We need the front end of a servomotor: it bolts the motor to the machine and holds the shaft's fixed bearing and seal. Lengths run rearward from the mounting face.

- Machine: spigot 95 j6, 3 high; four 9 mm holes on a 115 circle at 45°.
- Seal: 35 outside, 7 wide, front at 1.
- Bearing: 47 × 14, front at 10, kept by a circlip 47 × 1.75 and a 0.1 shim. A 1.5 mm O-ring round it stops creep.
- Stator housing: 100 square, joint face at 10, register 91 H6, 4.5 deep.
- Tie bolts: four M4 at (28.5, 46) and its quarter turns, heads 7 × 4 on 0.5 washers, sunk below the mounting face.
- Winding: starts at 28.7 inside radius 28.5, and at 25.5 beyond radius 33.

The bearing brings 683 N radial and 310 N axial, each bolt up to 4.9 kN, at 117 °C. 3,000 a year.

The shape is a plate with a hub and ribs, which suits gravity die-casting in A356. The bolts press hard on it when warm, so it is treated to T6 before machining.

The flange is 10 mm thick and 100 square. Pockets 5 deep sink the bolt heads 0.5 below the face and leave 5 mm of metal under them. Between spigot and hub the wall is dished to 4.5 mm, and eight ribs, 4.5 thick at the foot, carry the bearing's load out to the inner spigot.

That spigot, 91 h6 and 4 high, and the 47 mm bearing bore are turned from the same side in one clamping, so they share an axis. The bore has a relieved corner at its shoulder, an O-ring groove at 16 and the circlip's groove at 24. The hub is about 55 across and ends at 28, which leaves 0.7 mm to the winding. The nose stands at 1, level with the seal's front.

CAD program (CadQuery, mm):

```python
"""Front shield."""

from math import atan2, cos, degrees, hypot, radians, sin, tan
import cadquery as cq

FLANGE, FLANGE_R, FLANGE_T = 100, 8, 10
SPIGOT_D, SPIGOT_H = 95, 3
BOLT_CIRCLE, BOLT_HOLE = 115, 9
DISH_D, DISH_Z = 82, 1.5
NOSE_D, NOSE_Z = 45, 1  # nose and seal lie behind the shaft's shoulder, which is level with the mounting face
POCKET_W, POCKET_Z = 10, 5
TIE_AT = (28.5, 46)
SIDE_DRAFT, CORE_DRAFT = 2, 2.5
STOCK, LEAD_IN, CAST_R = 1.2, 0.5, 1.6  # machining stock, lead-in chamfers and cast fillets
REGISTER_D = 89
PILOT_H = 4
PILOT_BORE = 85
STATOR_REGISTER_D = 91  # at both ends of the stator housing, clear of its keyway
M4_CLEAR = 4.5
FRONT_BEARING, FRONT_BEARING_Z = (20, 47, 14), 10
SEAL, SEAL_STOP_D = (25, 35, 7), 29
SEAL_END = NOSE_Z + SEAL[2]
FRONT_SHOULDER_Z = FRONT_BEARING_Z + FRONT_BEARING[2]
BORE_GROOVE_D = 49.5
BORE_GROOVE_W = 1.85
CREEP_GROOVE_W = 2
CREEP_GROOVE_DEPTH = 1.25
FRONT_CREEP_Z = 16
FRONT_CREEP_D = FRONT_BEARING[1] + 2 * CREEP_GROOVE_DEPTH
FRONT_WEB_Z, FRONT_HUB_D, FRONT_HUB_Z, FRONT_RELIEF_D = 6, 55, 28, 41
RIB_T, FRONT_RIB_Z, FRONT_RIBS = 4.5, 12, 8
UNDERCUT = 0.25
UNDERCUT_L = 2


def polar(r, angle):
    return r * cos(radians(angle)), r * sin(radians(angle))


def turned(point, angle):
    return polar(hypot(*point), degrees(atan2(point[1], point[0])) + angle)


def pinwheel(point):
    return [turned(point, 90 * k) for k in range(4)]


def lean(angle, height):
    return tan(radians(angle)) * height


def section(points):
    """A half section to revolve about z, through (r, z), or (r, z, radius) at a rounded corner."""
    corners = [p[:2] for p in points]
    sketch = cq.Sketch().polygon([*corners, corners[0]])
    for r, z, radius in [p for p in points if len(p) == 3]:
        sketch = sketch.reset().vertices(cq.selectors.NearestToPointSelector((r, z, 0))).fillet(radius)
    return cq.Workplane("XZ").placeSketch(sketch.reset())


def cut_away(contour, side):
    """What the lathe takes off: everything from a contour, which runs inward, to one side along z."""
    far = contour[0][1] + 60 * side
    return section([*contour, (contour[-1][0], far), (contour[0][0], far)]).revolve()


TIES = pinwheel(TIE_AT)
BOLT_HOLES = pinwheel(polar(BOLT_CIRCLE / 2, 45))
OUTSIDE = 75  # a radius beyond every corner
FRONT_PILOT_R = STATOR_REGISTER_D / 2


def pilot(face_z, height, r):
    """Turned contour of a joint face and its spigot, from outside inward."""
    tip = face_z + height
    return [(OUTSIDE, face_z), (r, face_z), (r, tip - LEAD_IN), (r - LEAD_IN, tip), (PILOT_BORE / 2 - 2, tip)]


def undercut(r, shoulder_z):
    """The end of a bore that runs toward -z, relieved as DIN 509 E so that a sharp ring lies flat on the shoulder."""
    return [(r, shoulder_z + UNDERCUT_L), (r + UNDERCUT, shoulder_z + UNDERCUT_L - 1), (r + UNDERCUT, shoulder_z)]


def ribbed_room(hub_r, wall_r, floor_z, top_z, rib_z, ribs):
    """The hollow between a hub and a wall, whose radii are given at the floor: drafted, with radial ribs, all corners rounded."""
    draft = lean(CORE_DRAFT, top_z - floor_z)
    rib_tool = (
        cq.Workplane("XY", origin=(0, 0, floor_z))
        .polarArray((hub_r + wall_r) / 2, 0, 360, ribs)
        .rect(wall_r - hub_r + RIB_T, RIB_T)
        .extrude(rib_z - floor_z, taper=CORE_DRAFT)
    )
    return (
        section([(hub_r - draft, top_z), (hub_r, floor_z), (wall_r, floor_z), (wall_r + draft, top_z)])
        .revolve()
        .cut(rib_tool)
        .edges()
        .filter(lambda edge: edge.BoundingBox().zmax < top_z - 1)
        .fillet(CAST_R)
    )


SHIELD_PARTING, RELIEF_Z = FLANGE_T + STOCK, FRONT_BEARING_Z - 0.5
SHIELD_CORES_MEET = (SEAL_END + RELIEF_Z) / 2
SHIELD_FACE = [(OUTSIDE, 0), (SPIGOT_D / 2, 0), (SPIGOT_D / 2, LEAD_IN - SPIGOT_H), (SPIGOT_D / 2 - LEAD_IN, -SPIGOT_H),
               (DISH_D / 2 - 2, -SPIGOT_H)]
SHIELD_NOSE = [(NOSE_D / 2 + 3, NOSE_Z), (SEAL[1] / 2 + LEAD_IN, NOSE_Z), (SEAL[1] / 2, NOSE_Z + LEAD_IN),
               (SEAL[1] / 2, SEAL_END), (SEAL_STOP_D / 2 - 1, SEAL_END)]
SHIELD_BACK = pilot(FLANGE_T, PILOT_H, FRONT_PILOT_R)
SHIELD_BORE = [(FRONT_HUB_D / 2 + 2, FRONT_HUB_Z), (FRONT_BEARING[1] / 2 + LEAD_IN, FRONT_HUB_Z),
               (FRONT_BEARING[1] / 2, FRONT_HUB_Z - LEAD_IN), *undercut(FRONT_BEARING[1] / 2, FRONT_BEARING_Z),
               (FRONT_RELIEF_D / 2, FRONT_BEARING_Z), (FRONT_RELIEF_D / 2, RELIEF_Z),
               (SEAL_STOP_D / 2, RELIEF_Z), (SEAL_STOP_D / 2, SEAL_END - 2)]


def cast_pilot(parting, tip, r):
    """The as-cast outside of a spigot, from its tip to the joint face."""
    root = r + STOCK + lean(SIDE_DRAFT, abs(tip - parting))
    return [(r + STOCK, tip), (root, parting, CAST_R), (root + CAST_R + 0.2, parting)]


def flange_outline(z):
    taper = lean(SIDE_DRAFT, FLANGE_T - z)
    outline = cq.Sketch().rect(FLANGE - 2 * taper, FLANGE - 2 * taper).vertices().fillet(FLANGE_R - taper).reset()
    return outline.moved(cq.Location((0, 0, z)))


def front_shield_casting():
    front, ring, hub_end, pilot_end = -STOCK, -SPIGOT_H - STOCK, FRONT_HUB_Z + STOCK, FLANGE_T + PILOT_H + STOCK
    seal_r, seat_r, hub_r, room_r = SEAL[1] / 2 - STOCK, FRONT_BEARING[1] / 2 - STOCK, FRONT_HUB_D / 2, PILOT_BORE / 2 - 0.5
    stop_r = SEAL_STOP_D / 2 - STOCK
    flange = cq.Workplane("XY").placeSketch(flange_outline(front), flange_outline(SHIELD_PARTING)).loft()
    opening = cq.Workplane("XY").circle(REGISTER_D / 2).extrude(FRONT_HUB_Z, both=True)
    # spigot, dish, nose, bearing hub and inner spigot
    core = section([
        (SPIGOT_D / 2 + STOCK + 0.1, front), (SPIGOT_D / 2 + STOCK, ring), (DISH_D / 2 + 0.1, ring), (DISH_D / 2 - 0.3, DISH_Z, CAST_R),
        (NOSE_D / 2 + 0.3, DISH_Z), (NOSE_D / 2 - 0.3, NOSE_Z - STOCK), (seal_r, NOSE_Z - STOCK),
        (seal_r - lean(CORE_DRAFT, SEAL[2]), SEAL_END - STOCK, CAST_R), (stop_r, SEAL_END - STOCK), (stop_r - 0.2, SHIELD_CORES_MEET),
        (stop_r, RELIEF_Z + STOCK),
        (seat_r - lean(CORE_DRAFT, FRONT_HUB_Z - FRONT_BEARING_Z), FRONT_BEARING_Z + STOCK, CAST_R), (seat_r, hub_end),
        (hub_r + 1, hub_end), (room_r - 1, pilot_end), *cast_pilot(SHIELD_PARTING, pilot_end, FRONT_PILOT_R)]).revolve()
    # ribs from the hub to the inner spigot
    room = ribbed_room(hub_r + lean(CORE_DRAFT, hub_end - FRONT_WEB_Z), room_r - lean(CORE_DRAFT, pilot_end - FRONT_WEB_Z), FRONT_WEB_Z,
                       hub_end + 1, FRONT_RIB_Z, FRONT_RIBS)
    return flange.cut(opening).union(core).cut(room)


shield = (
    front_shield_casting()
    .cut(cut_away(SHIELD_FACE, -1))
    .cut(cut_away(SHIELD_NOSE, -1))
    .cut(cut_away(SHIELD_BACK, 1))
    .cut(cut_away([*SHIELD_BORE, (0, SEAL_END - 2)], 1))
    .cut(cq.Workplane("XY", origin=(0, 0, FRONT_SHOULDER_Z)).circle(BORE_GROOVE_D / 2).extrude(BORE_GROOVE_W))
    .cut(cq.Workplane("XY", origin=(0, 0, FRONT_CREEP_Z)).circle(FRONT_CREEP_D / 2).extrude(CREEP_GROOVE_W))
)

# pockets for the tie bolts' heads, open to the edge
pockets = pinwheel((TIE_AT[0], TIE_AT[1] + POCKET_W / 2))
shield = shield.cut(
    cq.Workplane("XY")
    .pushPoints(pockets[::2])
    .slot2D(2 * POCKET_W, POCKET_W, 90)
    .pushPoints(pockets[1::2])
    .slot2D(2 * POCKET_W, POCKET_W, 0)
    .extrude(POCKET_Z)
)
shield = shield.cut(cq.Workplane("XY").pushPoints(BOLT_HOLES).circle(BOLT_HOLE / 2).extrude(2 * FLANGE_T, both=True))
shield = shield.cut(cq.Workplane("XY").pushPoints(TIES).circle(M4_CLEAR / 2).extrude(2 * FLANGE_T, both=True))

result = shield
```
